This is the structural body of a wafer box's removable door, 200,000 a year. Origin at the face centre, x right as the load port sees it, depths behind the face.
- Frame: the door is 365 x 307, corners 21, and stops on a flat face at depth 26. A block at the frame's top centre, 7 wide and at depths 22 to 26, reaches 3 mm inside the door's outline, so that the door can't go in upside down.
- Port: keys at x ±129; 9 mm pins at (-70, 105) and (70, -105); flat face for suction cups.
- Latch at each key: a plate 70 mm across, and claws 16 wide that leave through the top and bottom edges at depths 3.5 to 17. It needs 15.5 mm of depth under a 2.5 mm cover.
- Inside: a gasket leg 2.8 wide, and a spring strip 271 tall that holds 25 wafers at 10 mm pitch.
- Two vents: 37 mm membrane, 32 x 2 O-ring, 41.6 mm guard with two keys against turning, M44 x 1.5 cap.

Wafers and gasket push out with 130 N. It must stay clean and dissipate charge; our moulds take four slides.

The latch needs depth from outside and the wafer springs need it from inside, so I fold one 3 mm wall both ways: two hollows 18 mm deep at the sides, joined by narrow channels at top and bottom, and between them a raised centre, 168 x 278 mm, open to the inside. That fold also stiffens the door against its 130 N.

Inside the centre, eight cross ribs at 30 mm pitch are slotted to carry the spring strip, and two long ribs at x ±43 stop its fingers in a knock. All windows for claws and cover hooks pierce the rim above the hollows' floor, outside the seal. The gasket groove is 2.4 mm wide, which grips the leg by 0.4 mm, and the rim runs on to depth 26 to limit the lip's squeeze.

One port pin gets a round hole and the other a slot, so their spacing can vary. It is injection moulded in antistatic polycarbonate, with four slides for the windows and two unscrewing cores for the vent threads.

CAD program (CadQuery, mm):

```python
"""Door. Door of SEMI E62: a dish with a raised, ribbed centre between two latch hollows."""

from math import cos, radians, sin, tan
import cadquery as cq

DRAFT = 0.6
PLAY = 0.2
DATUM = -0.7  # height of the load port's datum plane in the box's axes, y out through the door and z up; FACE_Y, MID_Z, DOOR_Y, FIRST_Z, SEAL_Y and SUPPORT_Z are in them too
FACE_Y, MID_Z = 166, DATUM + 166.5  # docking plane and door centre
DOOR_Y = FACE_Y - 0.5  # the door's face on its stop: the latch draws it this far past the plane, and a full load takes that up
SLOTS = 25
PITCH = 10
FIRST_Z = DATUM + 44
DOOR_W, DOOR_H, DOOR_R = 365, 307, 21
KEY_X = 129
PORT_PIN_D, PORT_PIN_X, PORT_PIN_Y = 9, 70, 105
SEAL_Y = 139.5
TOP_BLOCK_W = 7
REST_T = 4
SUPPORT_Z = FIRST_Z - REST_T / 2 + SLOTS * PITCH / 2
DOOR_T, DOOR_TAPER, FLOOR_Z, SEAL_Z = 3, 2, -18, SEAL_Y - DOOR_Y
INNER_Z = FLOOR_Z - DOOR_T
PLATEAU, STACK = (168, 278, 7), SUPPORT_Z - MID_Z  # the raised centre lies about the middle slot
DOOR_RIB_T, CROSS_RIBS, CROSS_PITCH, BACKSTOP_X = 2, 8, 3 * PITCH, 43  # cross ribs carry the retainer; two long ribs stop its fingers
GROOVE, GROOVE_RIB, GROOVE_FLOOR = (10, 12.4), 1.8, INNER_Z + 1  # from the door's edge
COVER_T = 2.5
COVER_GAP = 1
HOOK_W = 10
HOOK_Z = -14
HOOK_X = 26
HOOK_Y = 45
HOOK_LEAN = 0.85
LUG, LUG_H = 1.8, 5  # on the raised centre's wall, for the cover's inner hooks
VENTS = [(way * BACKSTOP_X, STACK + way * 3.5 * CROSS_PITCH) for way in (1, -1)]
VENT_D = 44
VENT_FLOOR = -11
MEMBRANE_D = 37
MEMBRANE_T = 0.2
RING_D = 32
RING_ROOM = 1.55
VENT_STEP = VENT_FLOOR + MEMBRANE_T + RING_ROOM
CAP_HEAD = (48, 2)
GUARD_D = 41.6
GUARD_KEY = (1.2, 4)
TURN = 90
DISC_R = 35
DISC_Z = -14.7
JOURNAL_D = 18
ARM_H = 7
NUB_ANGLE = 25
NUB_R = 2.5
STOP_R, STOP_D, STOP_ANGLE, STOP_LEAD = 31, 4, 58, 7.4
CLICK, CLICK_RAMP, CLICK_LEAD = 1, 10.5, 7  # height, slope and place of the bumps: a key that lags 6 degrees in its socket still carries the arms over
LINK_W = 16
LINK_Z = -17.5
GUIDE_Y = (55, 105)
GUIDE_D = 5
AXLE_Y, AXLE_Z, AXLE_D, AXLE_PLAY = 144, -5, 4, 0.3
CLAW_T = 3
CLAW_WINDOW = (LINK_W + 2, -17, AXLE_Z + CLAW_T / 2)  # width, from and to
RETAINER_T = 2.4
KEEL_H = 5
SPRING_T = 2.8
SPRING_Z = -18
CLIP_W = 12
EYE_Z = (-30.5, -27)


def level(z, y=0):
    return cq.Workplane("XY", origin=(0, y, z))


def across(y):
    """Sketches in x and z; negative extrudes go up, towards +y."""
    return cq.Workplane("XZ", origin=(0, y, 0))


def beside(x):
    """Sketches in y and z, and extrudes to the right."""
    return cq.Workplane("YZ", origin=(x, 0, 0))


def span(plane, u0, u1, v0, v1):
    """A rectangle by its limits."""
    return plane.moveTo((u0 + u1) / 2, (v0 + v1) / 2).rect(u1 - u0, v1 - v0)


def rounded(width, height, radius):
    return cq.Sketch().rect(width, height).vertices().fillet(radius)


def door_outline(inset):
    return rounded(DOOR_W - 2 * inset, DOOR_H - 2 * inset, DOOR_R - inset)


def frame(inset, width, rise, taper=0):
    """A frame along the door's edge, from the inner plane."""
    outer = level(INNER_Z).placeSketch(door_outline(inset)).extrude(rise, taper=taper)
    inner = level(INNER_Z).placeSketch(door_outline(inset + width)).extrude(rise, taper=-taper)
    return outer.cut(inner)


def face_at(body, z):
    """The face square to z at that height."""
    return body.faces("|Z").filter(lambda face: abs(face.Center().z - z) < 0.05)


def slope(angle):
    return tan(radians(angle))


def flared(width, top, bottom, angle):
    """Section of a slot in x and z that widens towards its bottom."""
    reach = width / 2 + (top - bottom) * slope(angle)
    return [(-width / 2, top), (-reach, bottom), (reach, bottom), (width / 2, top)]


def polar(radius, angle):
    return radius * cos(radians(angle)), radius * sin(radians(angle))


def place(x=0, y=0, turn=0):
    return cq.Location((x, y, 0), (0, 0, 1), turn)


def copies(body, places):
    """The body at each of the places."""
    return cq.Workplane(obj=cq.Compound.makeCompound([shape.moved(spot) for spot in places for shape in body.vals()]))


def rim_hooks():
    """Places of the right cover's outer hooks, about its key; x points out through the door's rim."""
    inset = DOOR_T + COVER_GAP
    return [*[place(DOOR_W / 2 - inset - KEY_X, y) for y in (HOOK_Y, -HOOK_Y)],
            *[place(x, way * (DOOR_H / 2 - inset), 90 * way) for x in (HOOK_X, -HOOK_X) for way in (1, -1)]]


INNER_HOOKS = [place(PLATEAU[0] / 2 + LUG + HOOK_LEAN - KEY_X, y, 180) for y in (HOOK_Y, -HOOK_Y)]
KEYS = [place(KEY_X), place(-KEY_X, turn=180)]
ENDS = [key * place(turn=turn) for key in KEYS for turn in (0, 180)]


def door_windows(reach):
    """Openings in the rim for claws and cover hooks, and the eyes for the retainer's hooks."""
    hook_window = span(beside(-0.3), -HOOK_W / 2 - 0.1, HOOK_W / 2 + 0.1, FLOOR_Z + 0.2, HOOK_Z + PLAY).extrude(reach)
    claw_window = span(across(DOOR_H / 2 - DOOR_T - 1.2), -CLAW_WINDOW[0] / 2, CLAW_WINDOW[0] / 2, FLOOR_Z + 0.2, 0).extrude(-reach)
    eye = span(across(PLATEAU[1] / 2 - DOOR_T - 0.5), -CLIP_W / 2 - PLAY, CLIP_W / 2 + PLAY, *EYE_Z).extrude(-reach)
    return (
        copies(hook_window, [key * hook for key in KEYS for hook in rim_hooks()])
        .union(copies(claw_window, ENDS))
        .union(copies(eye, [place(y=STACK, turn=turn) for turn in (0, 180)]))
    )


def vent_windows():
    """Eight openings between spokes that back the membrane."""
    windows = level(VENT_FLOOR).circle(RING_D / 2 - 1.2).circle(4.5).extrude(-DOOR_T)
    spoke = level(VENT_FLOOR).rect(RING_D, DOOR_RIB_T + 0.2).extrude(-DOOR_T)
    for turn in (0, 45, 90, 135):
        windows = windows.cut(spoke.rotate((0, 0, 0), (0, 0, 1), turn))
    return windows


width, height, radius = PLATEAU
door = level(0).placeSketch(door_outline(0)).extrude(SEAL_Z, taper=DOOR_TAPER)
hollow = level(0).placeSketch(door_outline(DOOR_T)).extrude(FLOOR_Z, taper=DRAFT)
plateau = level(0, STACK).placeSketch(rounded(*PLATEAU)).extrude(FLOOR_Z, taper=-DRAFT)
door = door.cut(hollow.cut(plateau))
door = face_at(door, FLOOR_Z).edges().fillet(1)
door = door.cut(level(SEAL_Z).placeSketch(door_outline(DOOR_T - 0.2)).extrude(INNER_Z - SEAL_Z, taper=2))

# notch for the block in the frame's top
door = door.cut(
    across(DOOR_H / 2 - DOOR_T - 1)
    .polyline(flared(TOP_BLOCK_W + 1, INNER_Z, SEAL_Z, 2)).close()
    .extrude(-DOOR_T - 1)
)
door = door.cut(
    level(INNER_Z, STACK)
    .placeSketch(rounded(width - 2 * DOOR_T + 0.4, height - 2 * DOOR_T + 0.4, radius - DOOR_T))
    .extrude(-INNER_Z - DOOR_T, taper=DRAFT)
)
door = face_at(door, -DOOR_T).edges().fillet(0.8)

cross = (
    level(-DOOR_T, STACK)
    .rarray(1, CROSS_PITCH, 1, CROSS_RIBS)
    .rect(width - DOOR_T, DOOR_RIB_T)
    .extrude(SPRING_Z + SPRING_T + DOOR_T, taper=DRAFT)
)
keel_z = SPRING_Z + SPRING_T + KEEL_H + 0.3  # slots for the retainer's keel
keel = across(0).polyline(flared(RETAINER_T + PLAY, keel_z, keel_z + FLOOR_Z, 1)).close().extrude(height / 2, both=True)
door = door.union(cross.cut(keel))
door = door.union(
    level(-DOOR_T, STACK)
    .rarray(2 * BACKSTOP_X, 1, 2, 1)
    .rect(DOOR_RIB_T, height - DOOR_T)
    .extrude(INNER_Z + DOOR_T, taper=DRAFT)
)

door = door.cut(frame(GROOVE[0], GROOVE[1] - GROOVE[0], GROOVE_FLOOR - INNER_Z))
for inset, rise in ((GROOVE[0] - GROOVE_RIB, 2.5), (GROOVE[1], 3)):
    door = door.union(frame(inset, GROOVE_RIB, -rise, DRAFT))
door = door.union(
    level(INNER_Z, STACK)
    .rarray(1, height - 2 * DOOR_T + 2.6, 1, 2)
    .rect(CLIP_W + 8, 2.2)
    .extrude(EYE_Z[0] - 3 - INNER_Z, taper=DRAFT)
)

for z, wall, depth, taper in ((-DOOR_T, 2.6, 12, DRAFT), (0, 0.3, 12, DRAFT), (0, 1.3, 1.5, 45)):  # boss, hole and lead-in for each of the port's pins
    diameter = PORT_PIN_D + 2 * wall
    pins = (
        level(z)
        .moveTo(-PORT_PIN_X, PORT_PIN_Y).circle(diameter / 2)
        .moveTo(PORT_PIN_X, -PORT_PIN_Y).slot2D(3 + diameter, diameter, -56)
        .extrude(-depth, taper=taper)
    )
    door = door.union(pins) if z else door.cut(pins)

door = door.union(level(-DOOR_T).pushPoints(VENTS).circle(CAP_HEAD[0] / 2 + 1.6).extrude(VENT_FLOOR + 0.5, taper=1))
door = (
    door.copyWorkplane(level(0))
    .pushPoints(VENTS).cboreHole(VENT_D, CAP_HEAD[0] + 1, CAP_HEAD[1] + 0.3, -VENT_STEP)
    .pushPoints(VENTS).hole(MEMBRANE_D + 2 * PLAY, -VENT_FLOOR)
)
# notches that keep the guard from turning
door = door.cut(
    level(VENT_STEP).pushPoints(VENTS).rect(GUARD_D + 2 * PLAY, GUARD_KEY[1] + 2 * PLAY).extrude(-GUARD_KEY[0] - PLAY)
)
door = door.cut(copies(vent_windows(), [place(*vent) for vent in VENTS]))

lug = (
    across(0)
    .polyline([(HOOK_LEAN, HOOK_Z + PLAY), (HOOK_LEAN + LUG, HOOK_Z + PLAY), (HOOK_LEAN + LUG, HOOK_Z + LUG_H), (HOOK_LEAN, HOOK_Z + 1.5)])
    .close()
    .extrude(HOOK_W / 2, both=True)
)
door = door.union(copies(lug, [key * hook for key in KEYS for hook in INNER_HOOKS]))

bump = (
    level(FLOOR_Z)
    .polyline([(0, 0), (5 * slope(CLICK_RAMP), -5), (2.5, -5), (2.5, 5), (5 * slope(CLICK_RAMP), 5)])
    .close()
    .extrude(DISC_Z + ARM_H / 2 - FLOOR_Z, taper=DRAFT)
)

# half of what carries one latch
rails = level(FLOOR_Z)
for x in (-5, 5):
    rails = span(rails, x - 1, x + 1, JOURNAL_D, AXLE_Y - 6)
fittings = rails.extrude(LINK_Z - FLOOR_Z)
fittings = fittings.union(
    level(FLOOR_Z).pushPoints([(0, y) for y in GUIDE_Y]).circle(GUIDE_D / 2).extrude(DISC_Z - FLOOR_Z, taper=1)
)
fittings = fittings.union(copies(bump, [
    place(*polar(DISC_R + NUB_R - CLICK, angle), angle)
    for angle in (NUB_ANGLE - CLICK_LEAD, NUB_ANGLE - TURN + CLICK_LEAD)
]))
fittings = fittings.union(
    level(FLOOR_Z)
    .pushPoints([polar(STOP_R, angle) for angle in (STOP_ANGLE + STOP_LEAD, STOP_ANGLE - TURN - STOP_LEAD)])
    .circle(STOP_D / 2)
    .extrude(DISC_Z - FLOOR_Z - 0.3)
)
cheeks = level(FLOOR_Z)
for x in (-LINK_W / 2 - 1.9, LINK_W / 2 + 1.9):
    cheeks = span(cheeks, x - 1.5, x + 1.5, AXLE_Y - 6, DOOR_H / 2 - 2)
fittings = fittings.union(cheeks.extrude(-COVER_T - 0.1 - FLOOR_Z, taper=DRAFT))
fittings = fittings.cut(
    beside(0)
    .moveTo(AXLE_Y - AXLE_PLAY / 2, AXLE_Z + 2 + AXLE_PLAY / 2)  # the axle bears on the floor and the outer side
    .slot2D(4 + AXLE_D + AXLE_PLAY, AXLE_D + AXLE_PLAY, 90)
    .extrude(LINK_W, both=True)
)
door = door.union(copies(fittings, ENDS))

journal = level(FLOOR_Z).circle(JOURNAL_D / 2 - PLAY).circle(JOURNAL_D / 2 - PLAY - 2).extrude(DISC_Z - FLOOR_Z - 0.3)
door = door.union(copies(journal, KEYS))
door = door.cut(door_windows(6))

result = door
```
